- Shaft of a drone's outrunner motor: it centres the bell, turns in two bearings and holds the propeller. 15,500 rpm.
- Datum: the plane on which the bell's cap rests; up is positive.
- Cap: 5.5 mm hole, pressed on for good, 4.3 mm high.
- Propeller hub: 5.1 mm bore, from 4.3 to 12.3. Above it an M5 lock nut 7.1 mm high, tightened to 2 kN.
- Bearings: 5 mm bore, inner rings 6.9 mm outside. The upper one's top face is at -2.2, the lower one's bottom face at -21.2. The shaft must slide out of both by hand.
- A spring washer, 5.2 mm bore and 0.5 mm high when fitted, sits on the upper bearing and is pressed from above.
- Thrust pulls the shaft upward with 27 N. An M3 x 6 screw with a 0.5 mm washer holds it from below.
- Damp outdoor air. 8,000 a year.

Three fits on one axis decide how this is made. It is turned from stainless 420, hardened, and then the bearing journal and the cap's seat are ground in one holding, so the bell runs true to the bearings.

The journal is 4.99 mm, which slides through the inner rings. The cap's seat is 5.52 mm, a 0.02 mm press in the 5.5 mm hole. Between them stands a 7.6 mm collar, 1.7 mm thick: the cap rests on its top, and its underside presses the spring washer.

The nut clamps hub and cap against the collar. Its 2 kN on the 14.2 mm² of an M5 thread is 141 MPa, which hardened steel carries easily. The shaft ends 2.9 mm above the nut, so the locking insert is fully engaged.

The lower end is flush with the bearing and tapped M3, 7 mm deep; the screw uses 5.5 mm. The tip has a hole 2 mm wide and 3 mm deep.

The model, in CadQuery:

```python
"""Motor shaft, tip up. The brief's datum, the collar's top on which the cap rests, is at z = 23.7 here."""

import cadquery as cq

TUBE_TOP = 21.5
BEARING_BORE = 5
LOWER_BEARING_Z = 2.5
CAP_CEILING = 23.7
CAP_TOP = 28
COLLAR_D = 7.6
CAP_HOLE = 5.5
CAP_PRESS = 0.02
JOURNAL_D = BEARING_BORE - 0.01
PRELOAD_H = 0.5
SHAFT_D = 5
SHAFT_TOP = 46
SHAFT_TAP = 7
TIP_HOLE = (2, 3)
EDGE = 0.3


def turned(profile):
    """A solid of revolution from its (diameter, z) corners."""
    return cq.Workplane("XZ").polyline([(d / 2, z) for d, z in profile]).close().revolve(360, (0, 0), (0, 1))


SHAFT_Z, COLLAR_Z, CAP_SEAT = LOWER_BEARING_Z, TUBE_TOP + PRELOAD_H, CAP_HOLE + CAP_PRESS
SHAFT_LOWER = [(JOURNAL_D - 2 * EDGE, SHAFT_Z), (JOURNAL_D, SHAFT_Z + EDGE), (JOURNAL_D, COLLAR_Z), (COLLAR_D, COLLAR_Z)]
SHAFT_UPPER = [(COLLAR_D, CAP_CEILING), (CAP_SEAT, CAP_CEILING), (CAP_SEAT, CAP_TOP - 0.7), (SHAFT_D, CAP_TOP - 0.2), (SHAFT_D, SHAFT_TOP - 0.6), (SHAFT_D - 1.2, SHAFT_TOP)]

shaft = (
    turned([(0, SHAFT_Z), *SHAFT_LOWER, *SHAFT_UPPER, (0, SHAFT_TOP)])
    .faces("<Z").workplane(origin=(0, 0, SHAFT_Z)).hole(3, SHAFT_TAP)
    .faces("<Z").workplane(origin=(0, 0, SHAFT_Z)).hole(2.5, SHAFT_TAP + 1.5)
    .faces(">Z").workplane(origin=(0, 0, SHAFT_TOP)).hole(*TIP_HOLE)
)

result = shaft
```
